A plasma chamber has two round sapphire windows, 24 mm across, each flush with the end face of an earthed aluminium block and pushed outward by the O-ring under it; an ignition electrode sits on one window and a photodiode on the other. Design one part, 2,000 a year, that holds a window together with either device. Measured from the window's centre and outer face, the block has M4 threads, 11 mm deep, 18 mm to each side; the electrode is a disc of 12 mm diameter and 4 mm height whose M4 stud ends 18 mm out and must still take two nuts and a ring terminal; the photodiode is a can of the same diameter and height, with three pins inside a 3.4 mm circle that end 11 mm out; the electrode gets 5 kV pulses, and the block may reach about 80 °C, an estimate still to be tested.

The part has to press on the window and keep 5 kV away from an earthed block at about 80 °C. PEEK insulates and stays stiff at that temperature, so one piece does both jobs.

It is a plate of 46 × 28 × 8 mm. The 28 mm width covers the 24 mm window with 2 mm to spare on each side. A pocket, 12.2 mm wide and 4 mm deep, takes either device, so that its face lies on the window while the plate rests on window and block.

Above the pocket 4 mm of PEEK remain for the electrode's nut to pull against. The 8 mm thickness leaves 10 mm of stud for nuts and terminal, and lets the photodiode's pins stand out 3 mm for soldering. The centre hole of 4.5 mm passes both the stud and the three pins.

The screws lie 18 mm out, which leaves about 10 mm of surface between nut and screw heads. The shortest way to earth is under the plate: from the edge of the electrode's disc, 6 mm out, across the window's face to the block, 12 mm out, which is 6 mm. At 1 kV per mm, a cautious figure for sharp edges in air, 5 kV needs 5 mm, so this holds with only 1 mm to spare, and window and plate must be clean and dry when they are joined. Pocket and holes can all be milled from the window side. Tumbling breaks the edges.

The part in OpenSCAD (millimetres):

```openscad
// Window clamp.

$fn = 96;
eps = 0.01;

SEAT_PLAY = 0.2;
CLAMP_SIZE = [46, 28];
CLAMP_T = 8;
CLAMP_R = 4;
CLAMP_BORE = 4.5;
CLAMP_HOLES = [[-18, 0], [18, 0]];
BUTTON_D = 12;
BUTTON_H = 4;

module slab(size, radius, height) {
    linear_extrude(height)
        offset(r = radius)
            square([size[0] - 2 * radius, size[1] - 2 * radius], center = true);
}

difference() {
    slab(CLAMP_SIZE, CLAMP_R, CLAMP_T);

    translate([0, 0, -eps])
        cylinder(d = BUTTON_D + SEAT_PLAY, h = BUTTON_H + eps);

    for (p = concat([[0, 0]], CLAMP_HOLES))
        translate([p[0], p[1], -eps])
            cylinder(d = CLAMP_BORE, h = CLAMP_T + 2 * eps);
}
```
